This part anchors a lifting link to the base plate of a driverless pallet truck; the plate is 8 mm thick and its top lies 25 mm below the axis of the link's lower pin. The link's eye, 20 mm thick and 38 mm round, swings through 12° on a 16 mm pin, from 5° forward to 7° rearward, and pulls up with 5.8 kN at the rated load. Link and part are pinned together on the bench and travel with the lifting frame when it is fitted or removed, when the plate can be reached only from below; a 132 mm round opening for a castor, centred 60 mm outboard and 87 mm ahead of the pin's middle, must stay clear. The truck works indoors, and 400 are needed a year.

Access from below settles the form: a clevis on a foot, with two M8 threads for screws that come up through the plate. Milling it from one S355 block puts both pin holes in line without a weld to distort them; zinc plating suits indoor use.

The slot is 21 mm wide for the 20 mm eye. Each cheek is 10 mm thick, so the pin presses with 5,800 / (2 x 10 x 16) = 18 MPa. The eye comes down to 6 mm above the plate, so the slot is sunk into the 14 mm foot and leaves a 4.5 mm floor. Its 8 mm corners suit a 16 mm cutter.

The foot is 41 x 76 mm, which puts the threads, 30 mm either side of the pin, beyond the cheeks. Its corners have a 15 mm radius: a square one would overhang the castor's opening by 3 mm, and the round one clears it by 3.

CAD program (build123d, mm):

```python
"""Link lug. A clevis. It is pinned to its link on the bench and screwed on from under the base plate, so it comes off with the fork frame."""

from build123d import *

CLEARANCE, BASE_T = 35, 8
BASE_TOP = CLEARANCE + BASE_T
LUG, LUG_L, LUG_R, LUG_FOOT, LUG_CHEEK, LUG_FLOOR, LUG_SCREW = (25, 68), 76, 15, 14, (44, 45), 4.5, 30
PIN_D = 16
EYE_GAP = 21
LEVER_T = 10
PIN_GRIP = EYE_GAP + 2 * LEVER_T
UP = (Align.CENTER, Align.CENTER, Align.MIN)
SIDES = (-1, 1)


def holes(diameter, points):
    """A sketch of round holes."""
    with BuildSketch() as flat:
        with Locations(*points):
            Circle(diameter / 2)
    return flat.sketch


LUG_BOLTS = [(0, k * LUG_SCREW) for k in SIDES]


def lug_outline():
    with BuildSketch() as flat:
        RectangleRounded(PIN_GRIP, LUG_L, LUG_R)
    return flat.sketch


with BuildPart() as lug:
    extrude(lug_outline(), LUG_FOOT)
    with Locations(*((k * (EYE_GAP + LEVER_T) / 2, 0, 0) for k in SIDES)):
        Box(LEVER_T, *LUG_CHEEK, align=UP)
    with BuildSketch(Plane.XY.offset(LUG_FLOOR)):
        RectangleRounded(EYE_GAP, LUG_CHEEK[0], 8)
    extrude(amount=LUG_FOOT, mode=Mode.SUBTRACT)
    extrude(Plane.YZ * holes(PIN_D, [(0, LUG[1] - BASE_TOP)]), PIN_GRIP, both=True, mode=Mode.SUBTRACT)
    extrude(holes(8, LUG_BOLTS), LUG_FOOT, mode=Mode.SUBTRACT)

result = lug.part
```
